The left flank of the robot's hood has a hand opening to the fuses. Please design its removable cover, 60 a year, for sun and rain.

The flank is flat and leans in 14.5°. Measure on its surface, seen from outside: x to the right from the hood's lower front corner, y up the slope.
- The hood's outline runs (0, 0), (40, 123), (199, 123), (235, 40). An equipment box continues the same surface to x 449, up to y 40.
- The opening has corners (29, 18), (56, 100), (184, 100) and (213, 18).
- Bosses for 2.9 mm tapping screws, 11 mm deep from the surface, stand at (15, 14.5), (50, 111.6), (191, 111.6), (325, 30) and (429, 14.5).

The cover should hide the joint between hood and box. It carries no load beyond a hand leaning on it.

A flat flank allows a flat cover, so I rout it from ABS sheet and paint it. No forming tool is needed.

It is 8 mm thick, which spans the opening without ribs. The outline follows the hood, steps down to the box and ends in a slope at x 462, so one piece covers the joint between them. The upper outer corners have 12 to 14 mm radii and the inner corner 16 mm.

Five holes, 3.4 mm wide, match the bosses. A 16 mm screw then has 8 mm in the boss, clear of its bottom.

Five round holes would be too tight for the sun, though. When the cover is 40 °C warmer than at fitting, the ABS grows 1.5 mm over the 414 mm between the end screws, and the aluminium deck that holds hood and box at most 0.4 mm; round holes would give only 0.5 mm. So all but the hole at (191, 111.6) are slots along x, 3.4 mm wide and 5 mm long. The farthest is 238 mm from that hole. Even if the deck stays cool, the cover moves 0.9 mm there, and the slot gives 1 mm each way.

The middle field is sunk 1 mm behind a 15 mm border. At the inner corner the field's radius is 31 mm, 15 more than the edge's, so that the border keeps its width round the bend.

A plain back would not keep the rain out. The cover's top edge falls 2 mm towards the hood, so water gathers at the joint and could seep the 23 mm down to the opening. So the back has a groove 6 mm wide and 1 mm deep, 2 mm outside the opening, for a soft closed-cell foam strip 2 mm thick. It runs over the opening's top and down both sides to the cover's lower edge, where the water leaves. The lower side stays open as a drain.

The part in CadQuery (millimetres):

```python
"""Hood panel left. The hood's lower front corner is at x = -309, y = 0; y runs up the slope, and z looks out from the flank at z = 0."""

import math
import cadquery as cq

LOWER = (366, 217.5, 193, 303, 43)  # the robot's lower shell: half length, half width, bottom, top, radius of the ends
UPPER = (322, 199, LOWER[3] + 0.5, 383, 24)  # the upper shell, in the same order; the hood stands on its top
DECK = UPPER[3]
HOOD_LEAN = 14.5
HOOD_TOP = 502
SILL = 422
HOOD = [(-309, DECK), (-269, HOOD_TOP), (-110, HOOD_TOP), (-74, SILL)]  # side view, from the nose back
PANEL_T, PANEL_BORDER, PANEL_TAIL = 8, 15, (115, 153)
PANEL_SCREWS = [(-294, 397), (-259, 491), (-118, 491), (16, 412), (120, 397)]
PANEL_SLOT = 5  # length of the slots in which the cover grows in the sun
GROOVE_GAP, GROOVE_W, GROOVE_DEPTH = 2, 6, 1  # for the foam strip; the gap is to the hood's opening
CLEAR = {2.5: 2.9, 3: 3.4, 4: 4.5, 5: 5.5, 6: 6.6}  # ISO 273 medium


def cos(degrees):
    return math.cos(math.radians(degrees))


def inset(points, by):
    """The outline moved inward, edge by edge."""
    turn = by * math.copysign(1, sum(a[0] * b[1] - a[1] * b[0] for a, b in zip(points, points[1:] + points[:1])))
    moved = []
    for a, p, b in zip(points[-1:] + points[:-1], points, points[1:] + points[:1]):
        u = cq.Vector(p[0] - a[0], p[1] - a[1]).normalized()
        v = cq.Vector(b[0] - p[0], b[1] - p[1]).normalized()
        shift = cq.Vector(-u.y - v.y, u.x + v.x) * (turn / (1 + u.dot(v)))
        moved.append((p[0] + shift.x, p[1] + shift.y, *p[2:]))
    return moved


def prism(points, start, end):
    """A prism through the points; a third number rounds that corner."""
    body = cq.Workplane("XY", origin=(0, 0, start)).polyline([p[:2] for p in points]).close().extrude(end - start)
    for x, y, r in (p for p in points if len(p) > 2):
        corner = cq.selectors.NearestToPointSelector((x, y, (start + end) / 2))
        body = body.edges("|Z").edges(corner).fillet(r)
    return body


def on_flank(points, side):
    return [(p[0], -side * (p[1] - DECK) / cos(HOOD_LEAN), *p[2:]) for p in points]


def panel_outline(side):
    return on_flank([HOOD[0], (*HOOD[1], 14), (*HOOD[2], 14), (*HOOD[3], 16), (PANEL_TAIL[0], SILL, 12), (PANEL_TAIL[1], DECK)], side)


def groove_edge(side, by):
    """Top and sides of the hood's opening, moved outward; the sides run on past the cover's lower edge."""
    return inset(on_flank([(-286.75, 380), (-253, 480, 6 + by), (-125, 480, 6 + by), (-88.75, 380)], side), -by)


side = -1

field = [(*p[:2], 16 + PANEL_BORDER if k == 3 else 3.5) for k, p in enumerate(inset(panel_outline(side), PANEL_BORDER))]
groove = groove_edge(side, GROOVE_GAP + GROOVE_W) + groove_edge(side, GROOVE_GAP)[::-1]

panel = (
    prism(panel_outline(side), 0, PANEL_T)
    .cut(prism(field, PANEL_T - 1, PANEL_T))
    .cut(prism(groove, 0, GROOVE_DEPTH))
)

# the one round hole keeps the cover in place
round_hole = cq.Workplane("XY").pushPoints(on_flank(PANEL_SCREWS[2:3], side)).circle(CLEAR[3] / 2).extrude(PANEL_T)
slots = (
    cq.Workplane("XY")
    .pushPoints(on_flank(PANEL_SCREWS[:2] + PANEL_SCREWS[3:], side))
    .slot2D(PANEL_SLOT, CLEAR[3])
    .extrude(PANEL_T)
)

result = panel.cut(round_hole).cut(slots)
```
